Wanted: the moving spring of a motor's start switch, 3,000 a year. It carries about 6 A for under a second, up to ten times an hour.

It hangs under an insulating board, from whose underside heights are given; y starts level with the shaft's axis. Two 3 mm rivets fix it at y = 31 and 39. The fixed contact is at y = −31. Both contacts have 3 mm shanks and heads 1.8 mm high.

At y = −6 the spring carries a nylon stud with a 3 mm shank and a head 2.5 mm high. A spinning disc lifts the stud and holds the switch shut with its top at −7.4. At speed the disc drops 4 mm, and the contacts must part by 3 mm on their own. Shut, they need about 4 N. The spring's centreline passes 24 mm from the axis of a 20 mm shaft.

One strip has to be spring and conductor together, which suits phosphor bronze. It is cut from 0.5 mm sheet, 12 mm wide, and bent to an inner radius of 1.5 mm, three times its thickness.

The shape is set by heights in the shut position. A 45° ramp takes the leaf 4.4 mm below the board, so its underside is at −4.9 and the stud's head just reaches the disc at −7.4. From y = −11 the tip rises by 0.8 mm up to the contact, leaving 3.6 mm, exactly two contact heads.

This is the leaf as held shut. Free, its root and knee are bent further, so that it springs open by 3 mm.

Contact force bends it near the stud: 4 N × 25 mm = 100 N mm. Beside the 3.1 mm hole 8.9 mm of width remains, and 100 / 0.37 mm³ gives 270 MPa. The disc's 12 N on the stud bends the root with about 160 N mm, or 320 MPa at full width. Hard-rolled bronze bears both. The leaf passes 8 mm from the shaft.

CAD program (build123d, mm):

```python
"""Switch leaf. As the spinning disc holds it shut, with 4 N on the contacts and 1.3 of overtravel at the stud. Free, its root and knee are bent further, and the contacts stand 3 apart."""

import math
from build123d import *

LEAF_W = 12
LEAF_T = 0.5
LEAF_R = 1.5
LEAF_ROOT = 26
LEAF_RAMP = 45
LEAF_STEP = 4.4
KNEE_Y = -11
RIVET_D, RIVET_Y, RIVET_PITCH, RIVET_EDGE, CONTACT_H = 3, 31, 8, 4.5, 1.8
BUTTON_Y = -6
BUTTON_D = 3
KNEE = math.degrees(math.atan((LEAF_STEP - 2 * CONTACT_H) / (RIVET_Y + KNEE_Y)))


def polar(radius, angle):
    return radius * math.cos(math.radians(angle)), radius * math.sin(math.radians(angle))


RIVET_ROW = [-RIVET_Y - RIVET_PITCH, -RIVET_Y, RIVET_Y, RIVET_Y + RIVET_PITCH]

foot, (run, rise) = LEAF_ROOT - LEAF_STEP / math.tan(math.radians(LEAF_RAMP)), polar(RIVET_Y + KNEE_Y + RIVET_EDGE, KNEE)
with BuildPart() as part:
    with BuildSketch(Plane.YZ * Pos(0, -LEAF_T / 2)):
        with BuildLine():
            FilletPolyline((RIVET_ROW[3] + RIVET_EDGE, 0), (LEAF_ROOT, 0), (foot, -LEAF_STEP), (KNEE_Y, -LEAF_STEP), (KNEE_Y - run, rise - LEAF_STEP), radius=LEAF_R + LEAF_T / 2)
        trace(line_width=LEAF_T)
    extrude(amount=LEAF_W / 2, both=True)
    with Locations(*[(0, y) for y in RIVET_ROW[1:]]):
        Hole(RIVET_D / 2 + 0.05)
    with Locations((0, BUTTON_Y)):
        Hole(BUTTON_D / 2 + 0.05)

result = part.part
```
